- Part of a countertop oven: the panel over its mouth, which closes the gap between the outer cover and the cavity's roof.
- Datum: x = 0 at the middle of the mouth, y = 0 at the front faces of the side jambs (positive backwards), z = 0 at the worktop.
- Jambs: the panel lies on them, up to z 266.
- Sides: mouldings stand at x ±176.
- Cover: its top is at z 290. Behind the panel it carries nuts for 2.9 mm tapping screws at x 0 and ±155, z 278, with their front faces at y 1.5.
- Roof: a lip hangs down to z 225, with its front face at y 10. The cavity walls are 326 mm apart.
- Door: when shut, its inner face is at y -2, and the heads of its three upper screws, at x 0 and ±156, z 262, stand out from it to y -1.8. It must not bear on this panel. Screw heads are 2.4 mm high.
- Heat and steam from the oven's mouth; wiped clean.
- Needed: 100,000 a year.

The panel has only 2 mm of room between the jambs and the door and carries no real load, so it can be thin if it is kept flat. I use 0.5 mm galvanised steel, blanked, pressed and then pierced so that the holes stay true.

It is 351 mm wide, which leaves 0.5 mm at each side moulding, and its top is at z 288. Two beads, 342 mm long, stiffen it lengthwise. They stand 1 mm forward to y -1.5, so the shut door's inner face clears them by 0.5 mm, and its upper screw heads, at y -1.8, pass the upper bead by 0.3 mm. Beads 1.2 mm high would leave only 0.1 mm at the heads, and the tolerances of the pressings can use that up.

At the three screws the sheet is dimpled 1.5 mm backwards. Each dimple sits on its nut at y 1.5, and the 2.4 mm head then ends at y -1.4, 0.6 mm short of the door.

The bottom edge turns back in a flange at z 236. It ends at y 9.5, half a millimetre before the roof's lip, and so closes the space above the roof. At 324 mm long it fits between the cavity walls with 1 mm at each end.

CAD program (FreeCAD, mm):

```python
"""Header. Here z = 0 is the panel's bottom edge, 236 above the worktop; x and y are as in the brief."""

import FreeCAD as App
import Part
from FreeCAD import Vector
from math import radians, sqrt, tan

WIDTH = 450
TRIM_W = 23
FASCIA_W = 75
RECESS = (WIDTH - TRIM_W - FASCIA_W) / 2  # half the room for the door
T = 0.5
SMALL_CLEAR = 3.4
HALF = 163
LIP_Y = 10
HEADER_Z, HEADER_TOP, HEADER_BEADS = 236, 288, (250, 263)
HEADER_SCREWS, DIMPLE = [(x, 278) for x in (-155, 0, 155)], 1.5


def flange(length, height, t=T):
    """A square bend of outer radius 2 t, with its leg, along the foot of the sheet."""
    r = 2 * t
    y = r - t  # the middle of the bend is at (y, r)
    s = sqrt(0.5)
    x = -length / 2
    outer = Part.Arc(
        Vector(x, -t, r), Vector(x, y - r * s, r - r * s), Vector(x, y, 0)
    ).toShape()
    leg = Part.makePolygon([
        Vector(x, y, 0),
        Vector(x, height - t, 0),
        Vector(x, height - t, t),
        Vector(x, y, t),
    ])
    inner = Part.Arc(
        Vector(x, y, t),
        Vector(x, y - (r - t) * s, r - (r - t) * s),
        Vector(x, 0, r),
    ).toShape()
    end = Part.makeLine(Vector(x, 0, r), Vector(x, -t, r))
    profile = Part.Face(Part.Wire([outer] + leg.Edges + [inner, end]))
    solid = profile.extrude(Vector(length, 0, 0))
    corners = [
        e for e in solid.Edges
        if e.BoundBox.YMin > height - 2 * t and e.BoundBox.ZLength > t / 2
    ]
    return solid.makeFillet(2, corners)


def beads(y, length, width, h, taper=45):
    """Tapered pads that rise towards -Y, by the sizes of their feet."""
    r = width / 2
    top = r - h * tan(radians(taper))
    x = length / 2 - r  # the middle of the round end
    pads = []
    for z in [z - HEADER_Z for z in HEADER_BEADS]:
        section = Part.Face(Part.makePolygon([
            Vector(x, y, z),
            Vector(x, y, z + r),
            Vector(x, y - h, z + top),
            Vector(x, y - h, z),
            Vector(x, y, z),
        ]))
        side = section.extrude(Vector(-2 * x, 0, 0))
        end = section.revolve(Vector(x, y, z), Vector(0, 1, 0), 180)
        others = [p.rotated(Vector(0, y, z), Vector(0, 1, 0), 180) for p in (side, end)]
        pads.append(side.multiFuse([end] + others).removeSplitter())
    return pads


def dimples(y, r, h, taper=45):
    """Round tapered pads that rise towards +Y, by the radius of their feet."""
    top = r - h * tan(radians(taper))
    return [Part.makeCone(r, top, h, Vector(x, y, z), Vector(0, 1, 0)) for x, z in screws]


screws = [(x, z - HEADER_Z) for x, z in HEADER_SCREWS]
inset = T * tan(radians(45 / 2))  # keeps the sheet even on the slopes

sheet = Part.makeBox(
    2 * RECESS - 1, T, HEADER_TOP - HEADER_Z - 2 * T, Vector(0.5 - RECESS, -T, 2 * T)
)
sheet = sheet.makeFillet(1, [e for e in sheet.Edges if e.BoundBox.YLength > T / 2])

# beads 1 mm high pass the screw heads of the shut door by 0.3 mm
sheet = sheet.multiFuse(beads(-T, 342, 8, 1)).cut(beads(0, 342 - 2 * inset, 8 - 2 * inset, 1))
sheet = sheet.multiFuse(dimples(0, 5.5, DIMPLE)).cut(dimples(-T, 5.5 - inset, DIMPLE))
sheet = sheet.removeSplitter()

# the rims and feet of the beads and dimples, inside the outline of the sheet
rims = [
    e for e in sheet.Edges
    if abs(e.CenterOfMass.x) < 173
    and 5 < e.CenterOfMass.z < 50
    and e.BoundBox.YLength < 0.1
]
sheet = sheet.makeFillet(2 * T, rims)

sheet = sheet.fuse(flange(2 * HALF - 2, LIP_Y))
sheet = sheet.cut([
    Part.makeCylinder(SMALL_CLEAR / 2, 6, Vector(x, -3, z), Vector(0, 1, 0))
    for x, z in screws
])

result = sheet.removeSplitter()
Part.show(result)
```
